- Protects the lower edge of the right-hand metal cheek at a quadcopter's nose when it tips or slides onto the ground.
- Seat: a flat, sloping strut face 15.3 mm long over its rounded ends. Datum: the M2 hole at the middle of that length, tapped right through the strut, which is 2.9 mm thick there. A soft camera insert lies behind it.
- The strut's inboard side is 2.1 mm from the hole and parallel to the flight direction.
- Its outboard side is 2.2 mm from the hole and leans 5° inboard toward the nose. The edges of that side are bevelled by 0.8 mm.
- There is only this one hole, and the part mustn't turn round it.
- Load: scrapes and knocks from a 1.8 kg aircraft.
- Outdoors on rock and grass, -20 to 40 °C. 2,000 a year, plus spares.

It will be scraped and replaced, so I make it a small TPU moulding on one M2x5 screw. The pad is 2 mm thick, which leaves 3 mm of screw for the strut's 2.9 mm of thread. A longer screw would press on the camera insert.

One screw alone would let it swivel. A lip 1.2 mm thick therefore reaches 2 mm down the strut's outboard side, following its 5° lean. Past the bevel, 1.2 mm of that depth bears on the metal. The play is 0.1 mm at the pad and shrinks to nothing at the lip's tip, since the lip stands square to the sloping seat; soft TPU allows that. The lip also covers the metal edge that would hit first from the side.

The pad is 17 mm long and runs past the strut's lower end, so the corner there is covered too. On the inboard side it overhangs the metal by 1.4 mm. The exposed edges have 0.4 mm chamfers.

One weakness stays: the button head sits on top of the pad, 1.3 mm proud, and scrapes before the plastic does. Sinking it would leave too little TPU under the head.

The part in CadQuery (millimetres):

```python
"""Bumper right."""

from math import atan, cos, radians, tan
import cadquery as cq

PLATE_Z = 10
PLATE_T = 3
ARM_Z = PLATE_Z + PLATE_T
M2_CLEAR = 2.2
POST_X = 14.2
CHEEK_SCREW = (POST_X, -114.3)
CHEEK_OUT = 17
CHEEK_TAPER = 5
CHEEK_STRUT = [(-140, 22.5), (-128, ARM_Z)]
STRUT_ANGLE = atan((CHEEK_STRUT[0][1] - CHEEK_STRUT[1][1]) / (CHEEK_STRUT[1][0] - CHEEK_STRUT[0][0]))
BUMPER_X, BUMPER_IN, BUMPER_FORE, BUMPER_AFT, BUMPER_T, BUMPER_LIP, BUMPER_LIP_H = 13.1, 9.6, 7.5, 9.5, 2, 1.2, 2


def beside(y):
    seat_y = (CHEEK_STRUT[0][0] + CHEEK_STRUT[1][0]) / 2 - y * cos(STRUT_ANGLE)
    return CHEEK_OUT - BUMPER_X + (seat_y - CHEEK_SCREW[1]) * tan(radians(CHEEK_TAPER)) + 0.1


def make_bumper_left():
    """In the frame of the strut: x across, y toward the nose, z out of the metal."""
    fore, aft = BUMPER_FORE, -BUMPER_AFT
    inner = BUMPER_IN - BUMPER_X
    plate = (
        cq.Workplane("XY")
        .polyline([(inner, aft), (beside(aft) + BUMPER_LIP, aft), (beside(fore) + BUMPER_LIP, fore), (inner, fore)])
        .close()
        .extrude(BUMPER_T)
        .faces(">Z")
        .edges()
        .chamfer(0.4)
    )
    lip = (
        cq.Workplane("XY")
        .polyline([(beside(aft), aft), (beside(aft) + BUMPER_LIP, aft), (beside(fore) + BUMPER_LIP, fore), (beside(fore), fore)])
        .close()
        .extrude(-BUMPER_LIP_H)
    )
    return plate.union(lip).faces(">Z").workplane(origin=(0, 0, 0)).hole(M2_CLEAR)


result = make_bumper_left().mirror("YZ")
```
